We need the foot that ties a benchtop drill press's column to its base. Measure heights from the base's machined seat and radii from the column's axis.

- Base: flat over 112 mm diameter, with three M8 threads on a 46 mm radius at 0°, 120° and 240°. 0° points to the rear, away from the spindle.
- Column: steel tube, 59.95 mm outside and 55.7 mm inside, its lower end 3 mm up. It must not turn or pull out.
- Rack: a loose bar against the column, its lower end 39.5 mm up. That end lies within a 31.8 mm radius, growing to 33.4 mm when 2.5 mm higher. It must travel round the column but not lean away.
- Table bracket: comes down to 42 mm.

Drilling on the base lifts the column with 1,000 N, 156 mm in front of its axis. Chips and oil collect here. We build 10,000 a year.

The foot must hold a tube against 1,000 N x 0.156 m = 156 N m and still let a rack run round it. Sand-cast grey iron gives flange, neck and screw boss in one piece. The lathe then faces and bores it, and a jig guides the drilling.

The bore is 59.87 mm, a press of 0.08 mm on the tube over 36.5 mm. A ledge 3 mm up sets the tube's height. Two M8 set screws back up the press. Their boss reaches 43 mm from the axis, which leaves about 13 mm of thread, and it stands midway between two bolts.

The flange is 111 mm across and 9 mm thick. If it tips about its rear edge, the two front bolts carry 1,000 x 211.5 / (2 x 78.5) = 1,350 N each, which is easy for M8.

A recess in the top, 2.5 mm deep, flares from 32 to 33.5 mm radius. It traps the rack's end yet runs all the way round. The neck, 72 mm at its foot and drafted by 1°, leaves a lip of 36 - 0.6 - 33.5 = 1.9 mm outside the recess, and the table bracket comes down on it. A 70 mm neck would leave only 0.9 mm. Grey iron that thin chips, and a sand casting can sit off centre by nearly as much. The fillet round the neck ends 36 + 2 = 38 mm from the axis, just where the bolts' 16 mm washers begin, so in an off-centre casting a washer would ride up on it. The three bolt seats are therefore spot-faced 18 mm across and 0.2 mm deep, which cuts the fillet back to 46 - 9 = 37 mm and gives the washers 1 mm of room.

CAD program (CadQuery, mm):

```python
"""Column flange."""

from math import hypot, pi
import cadquery as cq

PLAY = 0.05
DRAFT = 2
CAST_R = 2.5
BLEND = 2
LEAST_DRAFT = 1  # of deep walls that show
CLEAR = {3: 3.4, 4: 4.5, 5: 5.5, 6: 6.6, 8: 9, 10: 11, 12: 12.5}
PAD_Z = 42
COLUMN_D = 60
COLUMN_Z = 45
COLUMN_TUBE, COLUMN_PRESS = (60.3, 2.3), 0.08  # the tube before grinding: outside, wall
COLUMN_BORE = COLUMN_TUBE[0] - 2 * COLUMN_TUBE[1]
FLANGE_D, FLANGE_T, FLANGE_NECK, FLANGE_H, FLANGE_BOLT_R, FLANGE_BOLTS = 111, 9, 72, 42, 46, (0, 120, 240)
BOLT_SEAT = (18, 0.2)  # spot faces that keep the washers off the neck's fillet: diameter, depth
FLANGE_BOSS, FLANGE_SCREW_TURN, FLANGE_SCREW_H = (43, 16, 39), 60, (17, 31)  # the set screws' boss: reach, width, top
RACK_SEAT, RACK_SEAT_R = 2.5, (32, 33.5)  # depth and radii of the recesses that trap the rack


def flange_casting():
    reach, width, top = FLANGE_BOSS
    outline = cq.Sketch().rect(reach, width).vertices().fillet(CAST_R + BLEND)
    lug = (
        cq.Workplane("XY", origin=(reach / 2, 0, FLANGE_T))
        .placeSketch(outline)
        .extrude(top - FLANGE_T, taper=LEAST_DRAFT)
        .faces(">Z")
        .edges()
        .fillet(BLEND)
        .rotate((0, 0, 0), (0, 0, 1), FLANGE_SCREW_TURN)
    )
    neck = (
        cq.Workplane("XY", origin=(0, 0, FLANGE_T))
        .circle(FLANGE_NECK / 2)
        .extrude(FLANGE_H - FLANGE_T, taper=LEAST_DRAFT)
        .union(lug)
    )

    def joins_lug(edge):
        """The edges along which the lug runs into the neck."""
        c = edge.Center()
        return FLANGE_T + 0.1 < c.z < FLANGE_H - 0.1 and c.y > width and hypot(c.x, c.y) < FLANGE_NECK / 2

    def at_foot(edge):
        """The edges around the neck and lug on top of the disc, without the disc's rim."""
        return abs(edge.Center().z - FLANGE_T) < 0.01 and edge.Length() < pi * FLANGE_NECK

    neck = neck.edges().filter(joins_lug).fillet(CAST_R)
    disc = cq.Workplane("XY").circle(FLANGE_D / 2).extrude(FLANGE_T, taper=DRAFT)
    return neck.union(disc).edges().filter(at_foot).fillet(BLEND)


bore = cq.Workplane("XY").circle(COLUMN_BORE / 2).extrude(FLANGE_H)
column = (
    cq.Workplane("XY", origin=(0, 0, COLUMN_Z - PAD_Z))
    .circle((COLUMN_D - PLAY - COLUMN_PRESS) / 2)
    .extrude(FLANGE_H)
)
rack_seat = (
    cq.Workplane("XZ")
    .polyline([
        (0, FLANGE_H - RACK_SEAT),
        (RACK_SEAT_R[0], FLANGE_H - RACK_SEAT),
        (RACK_SEAT_R[1], FLANGE_H),
        (0, FLANGE_H),
    ])
    .close()
    .revolve(360, (0, 0, 0), (0, 1, 0))
)
bolt_seats = (
    cq.Workplane("XY", origin=(0, 0, FLANGE_T - BOLT_SEAT[1]))
    .polarArray(FLANGE_BOLT_R, FLANGE_BOLTS[0], 360, len(FLANGE_BOLTS))
    .circle(BOLT_SEAT[0] / 2)
    .extrude(FLANGE_H)
)
bolts = (
    cq.Workplane("XY")
    .polarArray(FLANGE_BOLT_R, FLANGE_BOLTS[0], 360, len(FLANGE_BOLTS))
    .circle(CLEAR[8] / 2)
    .extrude(FLANGE_T)
)
screws = (
    cq.Workplane("YZ")
    .pushPoints([(0, z) for z in FLANGE_SCREW_H])
    .circle(8 / 2)
    .extrude(FLANGE_BOSS[0])
    .rotate((0, 0, 0), (0, 0, 1), FLANGE_SCREW_TURN)
)

result = flange_casting().cut(bore).cut(column).cut(rack_seat).cut(bolt_seats).cut(bolts).cut(screws)
```
